- Holds up a silicon wafer on a robot's blade in vacuum; three share one wafer of up to 0.13 kg.
- Below: the blade, 4 mm thick, with a 2.4 mm hole countersunk from underneath for a vented M2 x 8 screw, which has a slot along its thread and under its head. Shims of 0, 0.2 or 0.5 mm may lie between.
- Above: the wafer's underside, 5 mm over the blade without a shim. Only a bought FKM ring, 4 mm bore and 1.5 mm cord, may touch it.
- The ring must stay on when a wafer is lifted off, and must be replaceable.
- Sideways acceleration reaches about 2.2 m/s²; friction alone holds the wafer.
- Heights within a set must match.
- No trapped air.
- 360 a year, at low cost.

The height adds up from the blade: a 3.5 mm base plus the ring's 1.5 mm cord puts the wafer at 5 mm. The pad's own top ends at 4.7 mm, so the wafer touches rubber only, with 0.3 mm to spare.

A 4.2 mm neck stretches the 4 mm ring slightly, and a 4.7 mm lip above keeps it from lifting off with the wafer. The lip is small enough for the ring to be pushed over it by hand.

The base is 8 mm across, a steady foot for so short a part. The M2 thread runs right through, and the screw's slot vents the blade's hole, so no air is shut in. The screw ends below the top even without a shim.

Acetal turns cleanly and cheaply from bar. It gives off more gas than costlier polymers such as PEEK, so it has to pass a vacuum test. The feet are faced last, all to one stop, which makes the heights match.

The part in CadQuery (millimetres):

```python
"""Wafer pad. Its axis is y, which points up to the wafer; its foot is at y = 0."""

import cadquery as cq

EDGE = 0.5  # chamfer round the top of the base
PAD_D, PAD_BASE, PAD_L, PAD_NECK, PAD_LIP = 8, 3.5, 4.7, (4.2, 0.9), 4.7
PAD_HOLE = 2

result = (
    cq.Workplane("ZX")
    .circle(PAD_D / 2)
    .extrude(PAD_BASE)
    .faces(">Y")
    .edges()
    .chamfer(EDGE)
    .faces(">Y")
    .workplane()
    .circle(PAD_NECK[0] / 2)
    .extrude(PAD_NECK[1])
    .faces(">Y")
    .workplane()
    .circle(PAD_LIP / 2)
    .extrude(PAD_L - PAD_BASE - PAD_NECK[1])
    .faces(">Y")
    .workplane()
    .hole(PAD_HOLE)
)
```
